- Side wall of the controller housing on a lifting magnet, 30 a year. It stands on a steel deck and carries the seat of a lid 210 mm above it.
- Datum: the magnet's axis at deck level; angles seen from above, front at 270°.
- Three upright lugs, 32 mm thick, bear flat against it at 90°, 210° and 330°, 326 mm from the axis. They lean on it under load.
- Front: a panel 220 × 140 mm, centred 101 mm up, with M4 screws at ±103 and ±63 mm. Its switches reach inside over ±95 by ±50 mm.
- At 210°, 60 mm to the right seen from outside and 43 mm up: an M32 cable gland.
- At 150°, 37 mm up: a 22 mm socket.
- At 90°, 70 mm to the right and 157 mm up: an M18 sensor that screws into the wall.
- Splashes, dust and knocks; IP54.

Lugs, panel, gland, socket and sensor all want flat seats, and they lie on faces 60° apart. That makes a regular hexagon, 652 mm across flats, so that the lugs touch it at 326 mm.

It is one strip of 6 mm mild steel, laser-cut with its openings and rolled at six corners of 65 mm outside radius. That leaves a single upright seam to weld. The seam is at 90°, where the rear lug covers it.

The panel opening is 194 × 114 mm. It clears the switches by 2 mm at the sides and leaves a 13 mm rim for a seal. Gland and socket pass through holes with 0.5 mm of play and take nuts inside. The 6 mm wall is thick enough to be tapped for the four M4 screws and the M18 × 1 sensor, which needs its depth set by turning.

The part in build123d (millimetres):

```python
"""Wall."""

from build123d import *

UP = (Align.CENTER, Align.CENTER, Align.MIN)


def corners(x, y):
    return [(-x, -y), (x, -y), (x, y), (-x, y)]


DISC_H = 100
WALL_A, WALL_R, WALL_T, WALL_H = 326, 65, 6, 210  # A: from the axis to a flat
WALL_SEAM = 1  # welded shut behind the rear lug
LUG_ANGLES = {"left": 210, "right": 330, "rear": 90}
SOCKET_ANGLE = 150
SOCKET_Z = 137
SOCKET_THREAD = 22
PANEL_Z = 201
OPENING_W, OPENING_H, OPENING_R = 194, 114, 6
PANEL_SCREWS = corners(103, 63)
ELBOW_OFFSET = 60
ELBOW_Z = 143
ELBOW_THREAD = 32
BOLT_GRIP = 41
BOLT_NUT_H = 12
COLLAR_L = 34
SENSOR_Z = 257
SENSOR_D = 18
COLLAR_AT = BOLT_GRIP + BOLT_NUT_H
SENSOR_X = -COLLAR_AT - COLLAR_L / 2


def on_wall(angle, offset, z, out=0):
    """A place on the wall's face that looks toward angle: x to the right as seen from outside, y up, z outward."""
    return Rot(0, 0, angle + 90) * Pos(offset, -WALL_A - out, z) * Rot(90, 0, 0)


FRONT = 270
WALL_HOLES = [  # angle, offset, height over the magnet's underside (DISC_H below the deck), diameter
    (LUG_ANGLES["left"], ELBOW_OFFSET, ELBOW_Z, ELBOW_THREAD + 0.5), (SOCKET_ANGLE, 0, SOCKET_Z, SOCKET_THREAD + 0.5)]
WALL_TAPS = [(LUG_ANGLES["rear"], -SENSOR_X, SENSOR_Z, SENSOR_D), *[(FRONT, x, PANEL_Z + y, 4) for x, y in PANEL_SCREWS]]


def hexagon(apothem, radius):
    with BuildSketch() as outline:
        RegularPolygon(apothem, 6, major_radius=False)
        fillet(outline.vertices(), radius)
    return outline.sketch


with BuildPart() as wall:
    extrude(hexagon(WALL_A, WALL_R) - hexagon(WALL_A - WALL_T, WALL_R - WALL_T), WALL_H)
    with Locations((0, WALL_A)):
        Box(WALL_SEAM, 4 * WALL_T, WALL_H, align=UP, mode=Mode.SUBTRACT)
    with BuildSketch(on_wall(FRONT, 0, PANEL_Z - DISC_H)):
        RectangleRounded(OPENING_W, OPENING_H, OPENING_R)
    extrude(amount=-WALL_T, mode=Mode.SUBTRACT)
    for angle, offset, z, d in WALL_HOLES + WALL_TAPS:
        with Locations(on_wall(angle, offset, z - DISC_H)):
            Hole(d / 2, 2 * WALL_T)

result = wall.part
```
